The fork carriage of a lift mast has a side plate left and right; design it. 240 a year.

Datum is the lower roller's axis, y forward, z up. Two rollers sit on the outer face at z = 0 and 527, each with a 70 mm hub, an M20 countersunk screw from inside and two pressed 10 mm dowels, 26 mm before and behind it. Each takes 10 kN forward or back. A shaft for the tilting forks turns in a greased bush, 48 mm outside and 25 long, at y = 141, z = 533; it pulls 9.3 kN forward and 6.7 down.

Inside, cross shelves meet the plate at z = 24 to 49 and 167 to 192, and a tie at z = 482 to 602, all reaching forward to y = 86. The mast's ties pass at y = −60. Both plates' rollers and bushes must line up after hand welding.

Lining up after welding settles the method: the profile is plasma cut from 25 mm S355, the carriage is welded, and then roller holes and bush seats are cut in line in both plates.

The body runs from y = −49, 11 mm clear of the mast's ties, to +86, flush with shelves and tie, and from z = −43 to 602. A nose reaches forward to 181 mm for the bush. Where it leaves the body it is 97 mm deep. There 6.7 kN down, at 55 mm, gives 9 MPa, and with the 9.3 kN forward it comes to about 16. The thickness comes from the bush's length.

The roller holes are countersunk on both faces, so one plate serves left or right. Dowel holes are 9.97 mm for a press fit. An M6 hole in the nose's front edge takes a grease nipple, and a 5 mm drilling leads on to the bush. Two 6.6 mm holes hold the plate on the mill.

The part in build123d (millimetres):

```python
"""Roller plate. Runs in the mast's inner stage; its nose carries the tilt shaft.
Drawn flat, with the brief's y as x and its z as y; the datum, the lower roller's axis, lies at (1009, 888)"""

import math
from build123d import *

RIGHT = (1, 0, 0)
DOWN = (0, 0, -1)
CLEAR = {3: 3.4, 4: 4.5, 5: 5.5, 6: 6.6, 8: 9, 10: 11, 12: 13.5, 16: 17.5, 20: 22}
ROLLER_HEAD = 36
DOWEL_SEAT = 9.97
ROLLER_DOWELS = [(26, 0), (-26, 0)]
PLATE_T = 25
MAST_Y = 1009
CARRIAGE_Y = 1095
CARRIAGE_ROLLER_Z = (888, 1415)
PIVOT = (1150, 1421)
BUSH_D = 48
ROLLER_NOSE = 40
ROLLER_PLATE_HOLES = [(1040, 1170), (1060, 1320)]


def path(corners, closed=False):
    """Lines and arcs through corners (x, y) or (x, y, radius)."""
    points, runs = [Vector(c[0], c[1]) for c in corners], []
    for k, (corner, p) in enumerate(zip(corners, points)):
        if len(corner) < 3 or not corner[2]:
            runs.append((p, None, p))
            continue
        a, b = (points[k - 1] - p).normalized(), (points[(k + 1) % len(points)] - p).normalized()
        half, r = math.radians(a.get_angle(b)) / 2, corner[2]
        runs.append((p + a * (r / math.tan(half)), p + (a + b).normalized() * (r / math.sin(half) - r), p + b * (r / math.tan(half))))
    edges = []
    for (start, middle, end), after in zip(runs, runs[1:] + (runs[:1] if closed else [])):
        if middle is not None:
            edges.append(Edge.make_three_point_arc(start, middle, end))
        if (after[0] - end).length > 1e-6:
            edges.append(Edge.make_line(end, after[0]))
    return edges


def upward(edges):
    face = Face(Wire(edges))
    return face if face.normal_at().Z > 0 else -face


def outline(corners, *windows):
    """A face from its corners, less its windows."""
    face = upward(path(corners, True))
    return face.cut(*(upward(path(w, True)) for w in windows)).faces()[0] if windows else face


def turned(profile):
    """The half section (radius, z) of a round piece."""
    return Plane.XZ * outline(profile)


def aim(at, way, x=None):
    """A place whose z points along way."""
    return Plane(origin=at, z_dir=way, x_dir=x).location


def boss(d, length, *places, mode=Mode.ADD):
    """Cylinders that rise from each place along its z."""
    with Locations(*(places or [Pos()])):
        Cylinder(d / 2, length, align=(Align.CENTER, Align.CENTER, Align.MIN), mode=mode)


def holes(d, points):
    """Holes along z through the whole piece."""
    boss(d, 8000, *(Pos(x, y, -4000) for x, y in points), mode=Mode.SUBTRACT)


def sunk(d, depth, *places):
    """Holes that go into the face at each place."""
    boss(d, depth + 1, *(place * Pos(0, 0, -depth) for place in places), mode=Mode.SUBTRACT)


def cut_round(profile, places):
    tool = Solid.revolve(turned(profile), 360, Axis.Z)
    add([place * tool for place in places], mode=Mode.SUBTRACT)


def countersunk(d, depth, *places):
    """Clearance holes for ISO 10642 heads, and for the rollers' DIN 7991 M20."""
    r = ROLLER_HEAD / 2 if d == 20 else 1.12 * d
    cut_round([(0, 1), (r + 1, 1), (CLEAR[d] / 2, CLEAR[d] / 2 - r), (CLEAR[d] / 2, -depth - 1), (0, -depth - 1)], places)


def on_top(z, points):
    return [Pos(x, y, z) for x, y in points]


def beneath(z, points):
    return [aim((x, y, z), DOWN) for x, y in points]


def roller_holes(points, turn=0):
    """Countersunk on both faces, so that one plate serves either side, each between its two dowels."""
    countersunk(20, PLATE_T, *on_top(PLATE_T, points), *beneath(0, points))
    sunk(DOWEL_SEAT, PLATE_T, *(at * Rot(0, 0, turn) * Pos(*dowel) for at in on_top(PLATE_T, points) for dowel in ROLLER_DOWELS))


def grease_way(y, z, nose):
    """M6 for a nipple in a plate's front edge, drilled on into the bush's seat."""
    mouth = aim((y + nose, z, PLATE_T / 2), RIGHT)
    sunk(6, 8, mouth)
    sunk(5, nose, mouth)


y, z = PIVOT
with BuildPart() as p:
    extrude(outline([(960, 845, 20), (CARRIAGE_Y, 845), (CARRIAGE_Y, z - 60, 10), (y + ROLLER_NOSE, z - 38, 28), (y + ROLLER_NOSE, z + 37, 28), (CARRIAGE_Y, z + 37, 5), (CARRIAGE_Y, 1490), (960, 1490, 20)]), amount=PLATE_T)
    roller_holes([(MAST_Y, z) for z in CARRIAGE_ROLLER_Z])
    holes(BUSH_D, [PIVOT])
    grease_way(y, z, ROLLER_NOSE)
    holes(CLEAR[6], ROLLER_PLATE_HOLES)

result = p.part
```
